- Inside a servo motor, this part holds the rotor's rear bearing and the encoder's fixed side.
- Datum: the housing's lug face, with the shaft axis as centre.
- Housing: 77 mm bore; four M4 threads in lugs on a 68 mm circle at 45°. The lugs reach in to 29.5 mm radius.
- Bearing: 15 × 35 × 11, rear face 1 mm in front of the datum. It must slide axially but not turn. A wave spring, 29 to 34.4 mm across, pushes it forward from 2 mm of room with about 97 N. Radial load 166 N.
- Potted winding: 12 mm in front of the datum, or 13.5 mm inside 22.2 mm radius.
- Encoder tether: two M3 screws at (±24.5, 0), 10.2 mm behind the datum. The rotor's shaft, 15 mm across, passes through the middle.
- Passing through: a 16.5 × 6 mm socket at (0, −26.5), and a sensor lead with its small plug, 3.6 × 3.1 mm with its key, at 26.5 mm radius, 105°.
- One M4 earth terminal on bare metal.
- Quantity: 3,000 a year.

The shape combines a disc, a hub, posts and windows, all drawn along one axis. Die casting in A380 gives them together, and turning then finishes the rim, the lug face and the bearing seat in line.

The plate is 4 mm thick and 76.96 mm across, 0.04 mm loose in the housing. The hub reaches 13 mm forward at 43.4 mm diameter, so it stays 0.5 mm clear of the potting. Four ribs tie it to the plate near the screws.

The seat is 35.02 mm, which lets the bearing slide. A groove 37.5 mm across holds a 35 × 1.5 O-ring that grips the outer ring against creep. The floor 1 mm behind the datum carries the spring, and its 24 mm hole clears the rotor's shaft.

Two posts rise 6.2 mm behind the plate for the tether. The windows are 18 × 7.2 mm and 7 mm round. A ring behind the plate gives the lathe its grip. The earth boss is milled bare.

CAD program (CadQuery, mm):

```python
"""Bearing carrier."""

import math
import cadquery as cq

REGISTER_D, REGISTER_PLAY = 79, 0.04        # a radius beyond the part, for the turning cuts; the carrier's play in the housing
REAR_REGISTER_D = 77                        # the housing's bore, which centres the carrier
M4_CLEAR, LEAD_IN = 4.5, 0.5
SEAT_PLAY = 0.02
LUG_CIRCLE = 68
CARRIER_Z = -93
LEAD_Y = -26.5
SENSOR_AT = (26.5, 105)
REAR_BEARING, REAR_BEARING_Z = (15, 35, 11), -92                                # 6202, and its rear face; this and CARRIER_Z, the lug face, are measured from the motor's mounting face
PLATE_T, SEAT_IN, CARRIER_HUB_D, CARRIER_HUB_H, SPRING_ROOM, FLOOR_HOLE = 4, 29, 43.4, 13, 2, 24
WINDOW, SENSOR_WINDOW = (18, 7.2, 1.5), 7                   # pass the phase socket and the sensor's plug
GRIP_RING, POST_X, POST_D, POST_RISE = (44, 38, 5), 24.5, 7.4, 6.2
EARTH_AT, EARTH_D, EARTH_RISE = (-28, 12), 10, 3
CREEP_GROOVE_D = 37.5
CREEP_GROOVE_W = 2
CREEP_Z = 6.5
CAST_STOCK = 0.5


def polar(radius, angle):
    return radius * math.cos(math.radians(angle)), radius * math.sin(math.radians(angle))


def section(points):
    """A half section through corners (radius, z) or (radius, z, fillet), revolved about z."""
    figure = cq.Sketch().polygon([p[:2] for p in points + points[:1]])
    for x, z, radius in (p for p in points if len(p) > 2):
        figure = figure.reset().vertices(cq.selectors.NearestToPointSelector((x, z, 0))).fillet(radius)
    return cq.Workplane("XZ").placeSketch(figure).revolve(360, (0, 0, 0), (0, 1, 0))


def at(z):
    return cq.Workplane("XY", origin=(0, 0, z))


LUG_HOLES = [polar(LUG_CIRCLE / 2, 45 + 90 * k) for k in range(4)]
CARRIER_R, SENSOR_XY = (REAR_REGISTER_D - REGISTER_PLAY) / 2, polar(*SENSOR_AT)
REAR_SEAT_R, CARRIER_FLOOR = (REAR_BEARING[1] + SEAT_PLAY) / 2, REAR_BEARING_Z - SPRING_ROOM - CARRIER_Z
POSTS = [(POST_X, 0), (-POST_X, 0)]
CARRIER_BORE = [(REAR_SEAT_R + LEAD_IN, CARRIER_HUB_H), (REAR_SEAT_R, CARRIER_HUB_H - LEAD_IN), (REAR_SEAT_R, CARRIER_FLOOR)]
CARRIER_RIM = [(CARRIER_R - LEAD_IN, 0), (CARRIER_R, -LEAD_IN), (CARRIER_R, -PLATE_T)]


def carrier_casting():
    s, hub, rim = CAST_STOCK, CARRIER_HUB_D / 2, REAR_REGISTER_D / 2
    casting = section([(FLOOR_HOLE / 2, -PLATE_T), (rim + s + 0.2, -PLATE_T), (rim + s, s), (SEAT_IN + 0.3, s), (SEAT_IN, -s), (hub, -s, 1.5), (hub - 0.5, CARRIER_HUB_H + s),
                       (REAR_SEAT_R - 0.3, CARRIER_HUB_H + s), (REAR_SEAT_R - 0.9, CARRIER_FLOOR + s, 0.8), (FLOOR_HOLE / 2 + 0.35, CARRIER_FLOOR + s)])

    rib_in, rib_out = hub - 1.5, SEAT_IN - 0.5
    rib = (
        at(-1)
        .moveTo((rib_in + rib_out) / 2, 0)
        .rect(rib_out - rib_in, 3)
        .workplane(offset=CARRIER_HUB_H - 3)
        .moveTo(hub - 0.5, 0)
        .rect(2, 2)
        .loft(ruled=True)
    )
    for angle in range(45, 360, 90):                                                # ribs from the hub toward the screws
        casting = casting.union(rib.rotate((0, 0, 0), (0, 0, 1), angle))

    outer, inner, rise = GRIP_RING                                                  # the lathe holds it by this ring
    casting = casting.union(section([(outer / 2 - 0.2, -PLATE_T - rise), (outer / 2, -PLATE_T), (inner / 2, -PLATE_T), (inner / 2 + 0.4, -PLATE_T - rise)]))

    casting = casting.union(at(-PLATE_T).pushPoints(POSTS).circle(POST_D / 2).extrude(-(POST_RISE + s), taper=3))
    casting = casting.union(at(-PLATE_T).pushPoints([EARTH_AT]).circle(EARTH_D / 2).extrude(-(EARTH_RISE + s), taper=5))
    casting = (
        casting.edges()
        .filter(lambda e: abs(e.Center().z + PLATE_T) < 1e-6
                and FLOOR_HOLE / 2 + 1 < math.hypot(e.startPoint().x, e.startPoint().y) < rim)
        .fillet(0.8)
    )

    width, height, radius = WINDOW
    window = (
        cq.Workplane("XY", origin=(0, LEAD_Y, -PLATE_T))
        .placeSketch(cq.Sketch().rect(width, height).vertices().fillet(radius))
        .extrude(PLATE_T + 1, taper=-5)
    )
    sensor_window = at(-PLATE_T).pushPoints([SENSOR_XY]).circle(SENSOR_WINDOW / 2).extrude(PLATE_T + 1, taper=-5)
    return casting.cut(window).cut(sensor_window)


far = REGISTER_D
carrier = (
    carrier_casting()
    .cut(section([(SEAT_IN - 0.1, 0), *CARRIER_RIM, (far, -PLATE_T), (far, 1), (SEAT_IN - 0.1, 1)]))
    .cut(section([(0, CARRIER_FLOOR), *CARRIER_BORE[::-1], (far, CARRIER_HUB_H), (far, CARRIER_HUB_H + 1), (0, CARRIER_HUB_H + 1)]))
    .cut(at(CREEP_Z - CREEP_GROOVE_W / 2).circle(CREEP_GROOVE_D / 2).extrude(CREEP_GROOVE_W))
    .cut(at(-PLATE_T - POST_RISE).pushPoints(POSTS).circle(POST_D / 2).extrude(-1))
    .cut(at(-PLATE_T - EARTH_RISE).pushPoints([EARTH_AT]).circle(EARTH_D / 2).extrude(-1))
    .copyWorkplane(at(CARRIER_HUB_H))
    .pushPoints(LUG_HOLES)
    .hole(M4_CLEAR)
    .pushPoints(POSTS)                                                              # M3
    .hole(3)
    .pushPoints([EARTH_AT])                                                         # M4
    .hole(4)
)

result = carrier
```
